This cap closes the upper end of a 25 mm air cylinder bore and holds a shock absorber. All positions are from the bore's axis and the body's top face.

The face available runs from −18 to +25 across and from −35 to +45 front to back. The bore has a 0.5 mm lead-in. Four M5 threads wait at ±12 across and ±25 front to back. The absorber is threaded M14 × 1.5 over its whole length and stands on the bore's axis; a 17 mm sleeve nut locks it from above and seals its thread.

Air at 6 bar enters by an M5 flow control, which must be reachable from the back. Seal with a 26 × 1.5 O-ring. At full capacity the absorber pushes with about 1.9 kN, on top of the air's 415 N, which acts out to the O-ring. Quantity 40 a year.

The load is 2.3 kN, or 575 N on each M5 screw, so a block of 6061 is strong enough. I mill it from plate: 42 × 80 × 11 mm, flush with the body's back.

A 24.95 mm pilot, 1.5 mm long, centres the cap in the bore. Round it lies a groove 1.15 mm deep, which squeezes the O-ring by 0.35 mm. The pilot also lengthens the absorber's thread to 12.5 mm.

The air has to pass between that thread and the seal. An M5 port enters the back edge 5.7 mm up and runs inward between the screws. It meets a 2.5 mm hole drilled up through the pilot, 10 mm from the axis. That leaves 1.75 mm of wall to the M14 thread, or 1.2 mm at the point of the port's drill, and the hole still opens inside the bore.

The screw heads sink into counterbores 5.4 mm deep.

CAD program (build123d, mm):

```python
"""Damper cap top."""

from typing import NamedTuple
from build123d import *

PX = (1, 0, 0)
PY = (0, 1, 0)
NY = (0, -1, 0)
PZ = (0, 0, 1)
NZ = (0, 0, -1)
BOTH = (-1, 1)
COARSE = {2.5: 0.45, 3: 0.5, 4: 0.7, 5: 0.8, 6: 1, 8: 1.25, 10: 1.5, 12: 1.75}
CLEAR = {2.5: 2.9, 3: 3.4, 4: 4.5, 5: 5.5, 6: 6.6, 8: 9, 10: 11}
COUNTERBORE = {3: (6, 3.3), 4: (8, 4.4), 5: (10, 5.4), 6: (11, 6.5)}  # for ISO 4762 heads
PLAY = 0.05  # a pilot is so much under its bore


class Holes(NamedTuple):
    """Like holes: their mouths, the way into the metal, and the depth of the full diameter."""
    at: list
    way: tuple
    d: float
    depth: float
    through: bool = False
    thread: float = 0  # depth of thread; d is then its major diameter
    pitch: float = 0
    head: tuple = ()  # counterbore: diameter, depth
    sink: float = 0  # diameter of a countersink or lead-in
    fit: bool = False  # reamed or bored, H7
    flat: bool = False  # flat bottom


def tapped(at, way, size, thread, depth=0, pitch=0, through=False, **more):
    pitch = pitch or COARSE[size]
    return Holes(at, way, size, depth or (thread if through else thread + 2.5 * pitch), through, thread, pitch, **more)


def passing(at, way, size, depth, head=False, sunk=False):
    return Holes(at, way, CLEAR[size], depth, True, head=COUNTERBORE[size] if head else (), sink=2.24 * size if sunk else 0)


BORE_D = 25
BORE_Y = 35
CAP_T, CAP_Y, CAP_PILOT, CAP_SCREWS = 11, (-BORE_Y, 45), 1.5, (12, 25)
INNER_CAP_X = (-18, 24)
SEAL_DEPTH = 1.15
SEAL_ROOM = 4.7
CAP_PORT_Z, CAP_PORT_Y = 5.7, 10
DAMPER_THREAD = (14, 1.5)


def cap_holes(thread, pitch, off):
    return {"cap screws": passing([(a * CAP_SCREWS[0], b * CAP_SCREWS[1], CAP_T) for a in BOTH for b in BOTH], NZ, 5, CAP_T, head=True),
            "stop": tapped([(off, 0, CAP_T)], NZ, thread, CAP_T + CAP_PILOT, pitch=pitch, through=True),
            "air port": tapped([(0, CAP_Y[1], CAP_PORT_Z)], NY, 5, 6, CAP_Y[1] - CAP_PORT_Y + 0.5),
            "air way": Holes([(0, CAP_PORT_Y, -CAP_PILOT)], PZ, 2.5, CAP_PILOT + CAP_PORT_Z)}


INNER_CAP_HOLES = cap_holes(*DAMPER_THREAD, 0)


def on(at, up=PZ, x=None):
    """A place whose z axis is up."""
    up = Vector(up)
    return Location(Plane(Vector(at), x or (PY if abs(up.X) > 0.9 else PX), up))


def half_section(points):
    with BuildSketch(Plane.XZ) as half:
        Polygon(*dict.fromkeys(points), align=None)
    return half.sketch


def block(x, y, z, mode=Mode.ADD):
    with Locations((sum(x) / 2, sum(y) / 2, sum(z) / 2)):
        Box(abs(x[1] - x[0]), abs(y[1] - y[0]), abs(z[1] - z[0]), mode=mode)


def boss(at, way, d, length, mode=Mode.ADD):
    with Locations(on(at, way)):
        Cylinder(d / 2, length, align=(Align.CENTER, Align.CENTER, Align.MIN), mode=mode)


def core_size(holes):
    return round((holes.d - holes.pitch) * 20) / 20


def hole_section(h):
    r, top = h.d / 2, h.head[1] if h.head else 0
    points = [(0, 0), *([(h.head[0] / 2, 0), (h.head[0] / 2, top)] if h.head else [])]
    points += [(h.sink / 2, top), (r, top + h.sink / 2 - r)] if h.sink else [(r, top)]
    if not h.depth:
        return points + [(0, points[-1][1])]
    if h.thread and not h.through:
        points += [(r, h.thread), (core_size(h) / 2, h.thread)]
        r = core_size(h) / 2
    return points + [(r, h.depth), (0, h.depth + (0 if h.through or h.flat else 0.6 * r))]


def drill(table):
    for holes in table.values():
        tool = Solid.revolve(half_section(hole_section(holes)).face(), 360, Axis.Z)
        add([tool.moved(on(at, holes.way)) for at in holes.at], mode=Mode.SUBTRACT)


x = INNER_CAP_X
y = CAP_Y
t = CAP_T
bore = BORE_D
holes = INNER_CAP_HOLES

with BuildPart() as cap:
    block(x, y, (0, t))
    boss((0, 0, 0), PZ, bore + SEAL_ROOM, SEAL_DEPTH, Mode.SUBTRACT)
    boss((0, 0, SEAL_DEPTH), NZ, bore - PLAY, SEAL_DEPTH + CAP_PILOT)
    chamfer(cap.edges().group_by(Axis.Z)[0], 0.3)
    drill(holes)

result = cap.part
```
